At the cap end of a robot joint a thin cable tube turns slowly in a small ball bearing, 23 mm outside and 4 mm wide. Something has to hold that bearing on the joint's axis, together with the ring-shaped read head of the output encoder.

Three M3 standoffs, each topped by a 6 mm shim ring, 0 to 2 mm thick, that sets the encoder's gap, end in one plane, on an 84 mm circle at 60°, 180° and 300°. The read head hangs under that plane: 36 mm outside, 3 mm thick, with the same 23 mm bore and two M2 threads on a 30 mm circle at 30° and 210°. It must be centred on the bearing. The cable harness is tied down at 120°, 22.5 mm from the axis, by a push-in foot for a 3.2 mm hole in 2 mm sheet. A circuit board lies 6 mm below, and its plugs must stay within reach. Three of them, at 0°, 120° and 210°, are 8 mm high and so stand 2 mm past the plane, all more than 28 mm from the axis. The cap's roof is 10 mm above. Loads are a few newtons. 300 a year.

With so little load, a flat piece of 2 mm aluminium 5052-H32 will do, and the harness tie's foot is made for that thickness. It is cut by laser; only the bearing's seat is reamed afterwards, since a laser edge isn't true enough to centre an encoder.

The bearing is twice as thick as the plate. Its upper half sits in the plate and its lower half in the read head, so one outer ring centres both, without a pin or any adjustment.

A 38 mm disc surrounds the bearing, just wider than the read head. From it three arms, 8.3 mm wide, run to the standoffs, and a short fourth one carries the tie's hole. The space between the arms stays open, so the board's plugs can be reached and its wires come up. The inner corners are rounded by 3 mm. The M3 holes are 3.4 mm and the M2 holes 2.4 mm.

The part in FreeCAD (millimetres):

```python
"""Large support plate."""

import math
import FreeCAD as App
import Part
from FreeCAD import Vector

CLEARANCE = {2: 2.4, 2.5: 2.9, 3: 3.4, 4: 4.5, 5: 5.5, 6: 6.6, 8: 9}
Z = Vector(0, 0, 1)


def around(circle, count, start=0):
    """Places on a bolt circle."""
    return [App.Rotation(Z, start + 360 * k / count).multVec(Vector(circle / 2, 0, 0)) for k in range(count)]


SUPPORT_T = 2
TIE_HOLE = 3.2
STANDOFF_START, TUBE_SOCKET_ANGLE = 60, 120

tube_bearing = (17, 23, 4)
standoff_circle, board_m, output_head_d = 84, 3, 36
standoff_holes = around(standoff_circle, 3, STANDOFF_START)
output_head_holes = around((output_head_d + tube_bearing[1] + 1) / 2, 2, 30)
tie_r = output_head_d / 2 + 4.5
stock = 0


def arm(length, width, angle):
    """An arm from the axis outward, with a round end."""
    r = width / 2
    a, b = Vector(0, -r, 0), Vector(length, -r, 0)
    c, d = Vector(length, r, 0), Vector(0, r, 0)
    wire = Part.Wire([
        Part.makeLine(a, b),
        Part.Arc(b, Vector(length + r, 0, 0), c).toShape(),
        Part.makeLine(c, d),
        Part.makeLine(d, a),
    ])
    return Part.Face(wire).extrude(Vector(0, 0, SUPPORT_T)).rotated(Vector(0, 0, 0), Z, angle)


disc_r = output_head_d / 2 + 1
disc = Part.makeCylinder(disc_r, SUPPORT_T).rotated(Vector(0, 0, 0), Z, STANDOFF_START)
arms = [arm(standoff_circle / 2, 2.6 * board_m + 0.5, STANDOFF_START + 120 * k) for k in range(3)]
arms.append(arm(tie_r, TIE_HOLE + 4.5, TUBE_SOCKET_ANGLE))
part = disc.multiFuse(arms).removeSplitter()

# upright edges where the arms leave the disc
corners = [
    e for e in part.Edges
    if abs(e.CenterOfMass.z - SUPPORT_T / 2) < 0.01
    and abs(math.hypot(e.CenterOfMass.x, e.CenterOfMass.y) - disc_r) < 0.01
    and abs(e.CenterOfMass.y) > 0.01
]
part = part.makeFillet(3, corners)

holes = [Part.makeCylinder((tube_bearing[1] - stock) / 2, SUPPORT_T)]
holes += [Part.makeCylinder(TIE_HOLE / 2, SUPPORT_T, p) for p in around(2 * tie_r, 1, TUBE_SOCKET_ANGLE)]
holes += [Part.makeCylinder(CLEARANCE[board_m] / 2, SUPPORT_T, p) for p in standoff_holes]
holes += [Part.makeCylinder(CLEARANCE[2] / 2, SUPPORT_T, p) for p in output_head_holes]

result = part.cut(holes)
Part.show(result)
```
